In a robot gearmotor, this part takes the drive from one side of the motor's axis to the other, spinning freely on the 4 mm steel output shaft. Measure along that shaft from the motor's axis. The gears it meets are both PA6, on an axis 12.95 mm away.

Its driver has 16 teeth of module 0.5, shifted +0.2, from −9.8 to −4.6 mm, and turns 2.25 times as fast. It drives a 31-tooth gear of module 0.6, shifted −0.15, from 3.6 to 6.4 mm, which turns 2.58 times slower. Between them, a disc of 8.2 mm radius on the driver's axis spans −4.6 to −2.25 mm and must be cleared.

A washer at 7.0 mm and a 7 mm E-clip at −10.7 mm bound it. Torque reaches 44 mN·m in a stall; unloaded, the part turns at about 1,420 rpm, in grease. Annual quantity: 100,000.

Acetal suits a gear that runs on steel and between two nylon ones. Wheel, hub and pinion are one moulding, so the torque crosses no joint.

The ratios give 36 and 12 teeth. At the pinion the torque makes 44 / 3.6 = 12 N. Twelve teeth leave 0.85 mm of wall between root and bore; eleven with the same shift would leave 0.55 mm.

The hub between the gears is 8.7 mm across at the pinion, the same as its tips, and grows slightly with draft toward the wheel. It passes the disc with about 0.3 mm to spare, so it can hardly be thicker.

The 4.12 mm bore is parallel under both sets of teeth, which keeps the part from tilting, and opens to 4.5 mm in the nose. End float is 0.15 mm at each side. The nose is 6.4 mm across and stands 0.6 mm beyond the shoulder that carries the gate, so the gate's mark can't reach the clip.

The part in CadQuery (millimetres):

```python
"""Idler pinion. Wheel and pinion in one moulding, free on the output shaft between a washer and the E-clip."""

import cadquery as cq
from math import acos, cos, pi, radians, sin, tan

case_width = 30.5
rib_draft = 0.6
wall = 2.2
panel_depth = 0.8
face_z = case_width / 2
floor_z = face_z - panel_depth - wall
root_radius = 0.4
shaft_d = 4
running_play, end_play = 0.12, 0.15
shaft_washer = (4.3, 9, 0.8)  # bore, outside, thickness
clip_thickness = 0.6
thrust_z = floor_z - end_play
clip_z = shaft_washer[2] - thrust_z
pressure_angle = 20
backlash = 0.1
# module, teeth, shift, addendum, dedendum, full_round
idler_wheel_form = (0.5, 36, -0.25, 1.15, 1.4, False)
idler_pinion_form = (0.6, 12, 0.25, 1, 1.4, True)
wheel_face, web, rim, dish_slope = 2.8, 1.4, 1.5, 75
gate_room = 0.6
output_web_z = 7.8
idler_wheel_z, idler_pinion_z, idler_hub_d, idler_nose_d, idler_relief_d, idler_bore_z = -8.3, 2.7, 8.7, 6.4, 4.5, -8.7
shaft_washer_z = output_web_z - shaft_washer[2]


def turned(points):
    """A solid of revolution about z from (radius, z) corners."""
    return cq.Workplane("XZ").polyline(points).close().revolve(360, (0, 0, 0), (0, 1, 0))


def taper(length):
    """What the draft of a rib, boss or core pin comes to over this length."""
    return length * tan(radians(rib_draft))


def bore(d, z0, z1, mouth=0.2):
    """A parallel through bore with a lead-in at both ends."""
    r = d / 2
    return turned([(0, z0), (r + mouth, z0), (r, z0 + mouth), (r, z1 - mouth), (r + mouth, z1), (0, z1)])


def cored_hole(d, depth, mouth):
    """A drafted hole up from z = 0, with a lead-in."""
    return turned([(0, 0), (d / 2 + mouth, 0), (d / 2, mouth), (d / 2 - taper(depth), depth), (0, depth)])


def involute(angle):
    return tan(angle) - angle


def half_tooth(form, radius):
    """Half the angle that a tooth spans at this radius, backlash taken off."""
    module, teeth, shift = form[:3]
    alpha, pitch_r = radians(pressure_angle), module * teeth / 2
    thickness = module * (pi / 2 + 2 * shift * tan(alpha)) - backlash / 2
    return thickness / (2 * pitch_r) + involute(alpha) - involute(acos(min(1, pitch_r * cos(alpha) / radius)))


def root_of(form):
    module, teeth, shift, addendum, dedendum, full_round = form
    return module * (teeth / 2 - dedendum + shift)


def spur(form, z, phase=0.0):
    """Involute teeth with rounded roots at height z; phase 0 puts a tooth on +x, 0.5 a gap."""
    module, teeth, shift, addendum, dedendum, full_round = form
    tip_r, root_r = module * (teeth / 2 + addendum + shift), root_of(form)
    half_gap = pi / teeth - half_tooth(form, root_r)
    foot_r = root_r * cos(half_gap) / (1 - sin(half_gap)) if full_round else root_r + module / 4
    radii = [foot_r + (tip_r - foot_r) * k / 5 for k in range(6)]
    wheel = cq.Workplane("XY", origin=(0, 0, z))
    for n in range(teeth):
        def at(r, turn):
            angle = 2 * pi * (n + phase) / teeth + turn
            return r * cos(angle), r * sin(angle)
        rising = [at(r, -half_tooth(form, r)) for r in radii]
        falling = [at(r, half_tooth(form, r)) for r in reversed(radii)]
        wheel = (
            wheel.spline(rising)
            .threePointArc(at(tip_r, 0), falling[0])
            .spline(falling)
            .threePointArc(at(root_r, pi / teeth), at(foot_r, 2 * pi / teeth - half_tooth(form, foot_r)))
        )
    return wheel.close()


def spur_wheel(form, z, face, hub_d, web_z, web_thickness, phase):
    """A wheel, dished on both sides to its web."""
    inner_r, outer_r = hub_d / 2, root_of(form) - rim
    wheel = spur(form, z, phase).extrude(face)
    for side_z, dish_z, dish_floor in ((z, web_z, ">Z"), (z + face, web_z + web_thickness, "<Z")):
        inset = abs(dish_z - side_z) / tan(radians(dish_slope))
        dish = turned([(inner_r, side_z), (outer_r, side_z), (outer_r - inset, dish_z), (inner_r + inset, dish_z)])
        wheel = wheel.cut(dish.faces(dish_floor).edges().fillet(root_radius))
    return wheel


top_z, bottom_z = shaft_washer_z - end_play, clip_z + clip_thickness + end_play
gate_z, back_z = bottom_z + gate_room, idler_wheel_z + wheel_face
# The long hub carries the drive past the disc on the driver's axis to the other side of the motor's axis
hub_r = idler_hub_d / 2 + taper(idler_pinion_z - back_z)
hub = turned([(0, bottom_z), (idler_nose_d / 2, bottom_z), (idler_nose_d / 2, gate_z), (hub_r - taper(idler_wheel_z - gate_z), gate_z), (hub_r, idler_wheel_z),
              (hub_r, back_z), (idler_hub_d / 2, idler_pinion_z), (0, idler_pinion_z)])
pinion = (
    spur_wheel(idler_wheel_form, idler_wheel_z, wheel_face, 2 * hub_r, idler_wheel_z + (wheel_face - web) / 2, web, 0.5)
    .union(hub)
    .union(spur(idler_pinion_form, idler_pinion_z).extrude(top_z - idler_pinion_z))
    # The bore is parallel under both sets of teeth, and relieved in the nose
    .cut(bore(shaft_d + running_play, idler_bore_z, top_z, 0.1))
    .cut(cored_hole(idler_relief_d, idler_bore_z - bottom_z, 0.1).translate((0, 0, bottom_z)))
)

result = pinion
```
